This piece closes the lower edge of a robot vacuum's ABS bumper and guides its travel. Datum: centre of the bumper's arc, y forward, z up from the floor.

- Bumper wall: front half circle, radius 148 to 150 mm, lower edge at z 24.
- Fixed 4 mm posts, with the bumper at rest: (±37.5, 123) and (±112.5, 65), on a deck at z 24. A housing wall 10 to 13 mm inside the bumper leaves only z 24 to 26.2 open.
- Two coil springs, 5.2 mm inside, lie along y at x ±26, z 30.5. Their front ends are at y 113.
- Switch levers at x ±41, z 28 to 32, need a flat face at y 113.

The bumper moves back 4 mm. A glancing hit swings it 1.5° about the far side post. Worst hit: 2.15 kg at 0.27 m/s. No fastener may show below. 100,000 a year.

The flange has to be joined to an ABS wall without screws, so I mould it in ABS and weld it on. A rib 1.3 mm wide and 2 mm high fits 0.05 mm inside the wall and places it.

Four flat tongues, 2 mm thick, pass through the 2.2 mm gap. Their slots set the motion. The front slots are 8 mm long, which is the post plus 4 mm of travel, so their ends stop the bumper both ways. A 1.5° swing moves them sideways by 58 mm x 0.026 = 1.5 mm, and they have 1.7 mm each side. The side slots are close in width, 4.4 mm, but 10.5 mm long, because the swing moves the near side by 225 x 0.026 = 5.9 mm.

An upright wall on each front tongue, 9 mm high, presses the switch lever. It also carries a 4 mm spigot for the spring. The mould's parting steps up to the middle of the spigots, so they need no slide.

The model, in OpenSCAD:

```openscad
// Bumper flange.

$fn = 96;
RIM_FN = 720;  // for the large arcs

DRAFT = 0.6;
WALL = 2;
PLAY = 0.2;
BODY_R = 150;
FLANGE_Z = 22;
SEAM_Z = FLANGE_Z + WALL;
END_SLANT = 0.5;
BUMPER_Y = 3;  // TONGUES, GUIDE_POSTS and STRIKER_Y count y from a point this far behind the arc's centre, which is the model's origin
BUMPER_TRAVEL = 4;
BUMPER_FLANGE_R = 144;
TONGUES = [[22.5, 43.8, 116, 150], [108, 140, 62, 80]];  // x and y limits
GUIDE_POSTS = [[37.5, 126], [112.5, 68]];
GUIDE_D = 4;
SWAY = 1.7;  // a glancing hit swings the bumper 1.5 degrees about the far side post
SIDE_TRAVEL = 6.5;
TONGUE_TOP = SEAM_Z + WALL;
STRIKER_Y = TONGUES[0][2];
STRIKER_Z = 35;
BUMP_SPRING_X = 26;
BUMP_SPRING_Z = 30.5;

inner = BODY_R - WALL - 0.05;

// The right half's shape, on both sides
module both() {
    children();
    mirror([1, 0, 0]) children();
}

module ring(r_out, r_in) {
    difference() {
        circle(r_out, $fn = RIM_FN);
        circle(r_in, $fn = RIM_FN);
    }
}

// All that lies in front of the slanted ends that meet the side wall at y
module ahead(y) {
    low = y - 30 * END_SLANT;
    high = y + 20 * END_SLANT;
    far = BODY_R + 20;
    polygon([
        [BODY_R - 30, low], [far, high], [far, far],
        [-far, far], [-far, high], [-(BODY_R - 30), low]
    ]);
}

// Room for a guide post that moves by the travel, with play at its sides
module slot(post, play, travel) {
    translate([post[0], post[1] + travel / 2])
        offset(r = GUIDE_D / 2)
            square([2 * play, travel], center = true);
}

module tongues() {
    difference() {
        intersection() {
            translate([0, -BUMPER_Y])
                for (t = TONGUES)
                    translate([t[0], t[2]]) square([t[1] - t[0], t[3] - t[2]]);
            circle(inner - 0.5, $fn = RIM_FN);
        }
        translate([0, -BUMPER_Y]) {
            slot(GUIDE_POSTS[0], SWAY, BUMPER_TRAVEL);
            slot(GUIDE_POSTS[1], PLAY, SIDE_TRAVEL);
        }
    }
}

// A wall that narrows by the draft toward its top
module striker() {
    x0 = TONGUES[0][0];
    x1 = TONGUES[0][1];
    rise = STRIKER_Z - TONGUE_TOP;
    inset = rise * tan(DRAFT);
    translate([(x0 + x1) / 2, STRIKER_Y - BUMPER_Y + WALL / 2, TONGUE_TOP])
        linear_extrude(rise, scale = [1 - 2 * inset / (x1 - x0), 1 - 2 * inset / WALL])
            square([x1 - x0, WALL], center = true);
}

module spring_spigot() {
    translate([BUMP_SPRING_X, STRIKER_Y - BUMPER_Y + 1, BUMP_SPRING_Z])
        rotate([90, 0, 0]) cylinder(d = 4, h = 7);
}

union() {
    translate([0, 0, FLANGE_Z])
        linear_extrude(WALL)
            intersection() {
                ring(BODY_R, BUMPER_FLANGE_R);
                ahead(0);
            }

    // Slotted tongues, with the strikers and spring spigots on the front pair
    translate([0, 0, SEAM_Z])
        linear_extrude(TONGUE_TOP - SEAM_Z) {
            intersection() {
                ring(inner, inner - 1.3);
                ahead(3);
            }
            both() tongues();
        }
    both() {
        striker();
        spring_spigot();
    }
}
```
